A patrol robot's closed cabin gets a dark windscreen, so that people see at once which way it faces; nothing looks through it, and 60 are needed a year. The cabin's wall leans in by 20 degrees. At deck level, the datum height, its plan runs forward from a half width of 276 mm in tangent arcs of 1,800, 420, 170 and 280 mm radius, which end at headings of 6, 34, 70 and 90 degrees. The fillet at the wall's foot ends 15 mm up. The round at the roof's edge begins about 120 mm up at the sides and 146 mm at the nose. The flanks step out by 5 mm behind a line from 186 mm ahead of the widest point, 25 mm up, to 141 mm ahead, 109 mm up. It faces sun, rain and washing.

The screen only has to look like glass and lie close on a curved wall that is already closed. Tinted acrylic keeps its gloss and colour in the sun. At 60 a year I form a 2 mm sheet over one raised tool and trim it on a router.

Its inner face follows the cabin's arcs and 20 degree lean with 0.12 mm for the glue, so the wall supports it everywhere and 2 mm is enough.

The lower edge is level, 25 mm above the deck and 10 mm clear of the foot's fillet. The upper edge rises toward the nose at 5.5 degrees, which keeps it at least 5 mm below the round of the roof. Both therefore lie on the plain leaning wall, where the sheet needs no second curve.

The rear ends are cut at 62 degrees, parallel to the step and 3 mm ahead of it. The step is deeper than sheet and glue together, so the end of the screen doesn't stand proud.

The part in build123d (millimetres):

```python
"""Windscreen. The deck lies at z = 600 and the cabin's widest point at y = -60; the nose points to -y."""

from math import cos, radians, sin, tan
from build123d import *

X = Vector(1, 0, 0)
BOND = 0.12  # glue line
DECK_Z = 600
CANOPY_PLAN = (276, -60, ((1800, 6), (420, 34), (170, 70), (280, 90)), ((2200, 11), (360, 30), (90, 90)))
CANOPY_DRAFT = 20
ROOF_Z = 766
SCREEN_T, SCREEN_Z, SCREEN_END, SCREEN_TOP_SLOPE, SCREEN_END_SLOPE = 2, 625, (-204, 709), 5.5, 62


def plan(half_width, widest_y, front, rear, inset=0):
    """A closed outline of tangent arcs, the same left and right."""
    with BuildSketch() as sketch:
        with BuildLine():
            for way, arcs in ((-1, front), (1, rear)):
                x, y, begun = half_width - inset, widest_y, 0
                for radius, ended in arcs:
                    r = radius - inset
                    cx, cy = x - r * cos(radians(begun)), y - way * r * sin(radians(begun))
                    points = [(cx + r * cos(radians(a)), cy + way * r * sin(radians(a))) for a in (begun, (begun + ended) / 2, ended)]
                    ThreePointArc(points)
                    ThreePointArc([(-u, v) for u, v in points])
                    (x, y), begun = points[-1], ended
                Line((x, y), (-x, y))
        make_face()
    return sketch.sketch


def drafted(outline, inset, draft, datum, heights):
    """Walls that lean in from an outline at the datum height."""
    loft([Pos(Z=z) * plan(*outline, inset + (z - datum) * tan(radians(draft))) for z in heights], ruled=True)


SCREEN_CUTS = [Plane((0, *SCREEN_END), X, (0, sin(radians(a)), cos(radians(a)))) for a in (SCREEN_TOP_SLOPE, 180 - SCREEN_END_SLOPE)]


def screen_form(rise, heights):
    with BuildPart() as part:
        drafted(CANOPY_PLAN, -rise / cos(radians(CANOPY_DRAFT)), CANOPY_DRAFT, DECK_Z, heights)
    return part.part


with BuildPart() as part:
    add(screen_form(BOND + SCREEN_T, (SCREEN_Z, ROOF_Z)))
    add(screen_form(BOND, (DECK_Z, ROOF_Z + 5)), mode=Mode.SUBTRACT)
    for cut in SCREEN_CUTS:
        split(bisect_by=cut, keep=Keep.BOTTOM)

result = part.part
```
